A belt drive in a closed stirrer head needs a mount on which the motor can shift to tension the belt.

- Datum: spindle axis, y towards the motor.
- Four posts with M4 threads at (±27, 25) and (±31.5, 64), tops level.
- Motor: 57 mm across, 0.8 kg, standing on the mount at y = 48.5 with its shaft down. Pilot 25 mm; four M4 threads on a 27 mm square.
- Belt adjustment: 3 mm each way along y.
- A fixed dome, 33 mm across, surrounds the spindle and rises past the mount.
- Room inside the head: 73 mm wide at y = 16, 77 mm at y = 70.
- Belt's working pull: 19 N. The motor's heat should flow into the posts.
- Two cable bundles pass at the sides and need tying near y = 42.
- Yearly need: 3,000.

Everything here lies in one plane, so a flat laser-cut plate does the job without tooling. Aluminium 5052-H32, 3 mm thick, is stiff enough for a 0.8 kg motor and leads its heat to the posts.

The four post holes are slots, 4.5 mm wide with 6 mm between end centres. That gives the 3 mm each way. The motor itself is fixed by a 25.3 mm pilot hole and four 4.5 mm holes, so it moves with the plate and stays square.

The front edge has a notch of 20 mm radius around the spindle. It clears the dome by about 3.5 mm in the middle position, and so still clears it when the plate is slid fully forward. The outline widens from 68 to 74 mm to follow the room and leaves about 2.6 mm beside the rear slots. Two small slots at y = 42 take the cable ties.

CAD program (CadQuery, mm):

```python
"""Motor plate."""

import cadquery as cq

MOTOR_D = 57
MOTOR_Y = 48.5
MOTOR_PILOT = 25
MOTOR_HOLES = [(x, y) for x in (-13.5, 13.5) for y in (-13.5, 13.5)]
PLATE_T = 3
PLATE_SLIDE = 6
PLATE_OUTLINE = [(-34, 16.5), (34, 16.5), (37, 73), (-37, 73)]
FRONT_POSTS, REAR_POSTS = [(x, 25) for x in (-27, 27)], [(x, 64) for x in (-31.5, 31.5)]
TIE_SLOTS = [(x, 42) for x in (-30.5, 30.5)]

plate = (
    cq.Workplane("XY")
    .polyline(PLATE_OUTLINE)
    .close()
    .extrude(PLATE_T)
    .cut(cq.Workplane("XY").circle(MOTOR_Y - MOTOR_D / 2).extrude(PLATE_T))  # clears the fixed dome around the spindle
    .edges("|Z")
    .fillet(3)
)

plate = (
    plate.faces(">Z")
    .workplane(origin=(0, MOTOR_Y, 0))
    .pushPoints([(0, 0)])
    .hole(MOTOR_PILOT + 0.3)
    .pushPoints(MOTOR_HOLES)
    .hole(4.5)
)

plate = (
    plate.faces(">Z")
    .workplane(origin=(0, 0, 0))
    .pushPoints(FRONT_POSTS + REAR_POSTS)  # slots to tension the belt
    .slot2D(PLATE_SLIDE + 4.5, 4.5, 90)
    .cutThruAll()
    .pushPoints(TIE_SLOTS)
    .slot2D(6, 3, 90)
    .cutThruAll()
)

result = plate
```
